A hot plate presses on the sealing film of a 96-well plate, at 105 °C, while a camera looks through it into each well.

Requirements, from the centre of the wells:

- Wells: 8 along x, 12 along y, pitch 9 mm. Rims are 5.4 mm inside and 6 mm outside.
- Four M4 shoulder screws hold it from above at x = ±36, y = ±70. A spring round each pushes down with up to 35 N.
- Two 4 mm pins rise from below at x = -22, y = ±74.5 and centre it.
- On top: a glued foil heater, 73 x 109 mm, and a thermal cut-out on two M3 screws at x = ±12, y = -70.
- Posts on a drawer pass, their inner sides at y = ±82.5.
- The drawer's spring, 12 mm outside, runs along x beside the plate and at its height, its near side at y = -80.
- Film pressure should be even, and stray reflections low.
- Wiped with 70% ethanol.
- Quantity: 1,200 a year.

Even pressure asks for a stiff plate and even temperature for a conducting one, so I mill it from 6 mm aluminium 6061. With 140 N between screws 140 mm apart, the sag through a row of holes is about 5 x 140 x 140³ / (384 x 69,000 x 1,080) = 0.07 mm, which the film can take up.

The 96 sight holes are 4.5 mm. That is 0.45 mm a side smaller than the well's bore, so the plate still covers each rim when it sits slightly off centre. It also leaves 4.5 mm of metal between holes to carry heat.

The outline is 96 x 158 mm. It takes in the screws and pins outside the heater and stays, when centred, 3.5 mm clear of the passing posts and 1 mm clear of the drawer's spring, so it can't grow longer on that side. Pin holes are 4.4 mm, loose enough for the plate to float onto them.

Black anodising cuts reflections and stands up to ethanol.

CAD program (FreeCAD, mm):

```python
"""Platen."""

import FreeCAD as App
import Part
from FreeCAD import Vector

PITCH = 9
ROWS = 8
COLUMNS = 12
LOCATOR_X = -22
LOCATOR_Y = 74.5
LOCATOR_D = 4
PLATEN_W = 96
PLATEN_L = 158
PLATEN_T = 6
SIGHT_D = 4.5


def grid(place, dx, dy, nx=2, ny=2):
    return [place + Vector(dx * (i - (nx - 1) / 2), dy * (j - (ny - 1) / 2), 0) for i in range(nx) for j in range(ny)]


AT_CUTOUT = Vector(0, -70, 0)
LOCATORS = grid(Vector(LOCATOR_X, 0, 0), 0, 2 * LOCATOR_Y, 1)
PLATEN_SCREWS, CUTOUT_SCREWS = grid(Vector(), 72, 140), grid(AT_CUTOUT, 24, 0, 2, 1)


def holes(d, places):
    return [Part.makeCylinder(d / 2, PLATEN_T + 2, p - Vector(0, 0, 1)) for p in places]


def wells(rows=ROWS, columns=COLUMNS):
    return grid(Vector(), PITCH, PITCH, rows, columns)


platen = Part.makeBox(PLATEN_W, PLATEN_L, PLATEN_T, Vector(-PLATEN_W / 2, -PLATEN_L / 2, 0))
corners = [e for e in platen.Edges if e.BoundBox.ZLength > PLATEN_T / 2]
platen = platen.makeFillet(6, corners)

cutters = holes(SIGHT_D, wells())  # pitch 9
cutters += holes(LOCATOR_D + 0.4, LOCATORS)
cutters += holes(4, PLATEN_SCREWS)
cutters += holes(3, CUTOUT_SCREWS)

result = platen.cut(Part.makeCompound(cutters))
Part.show(result)
```
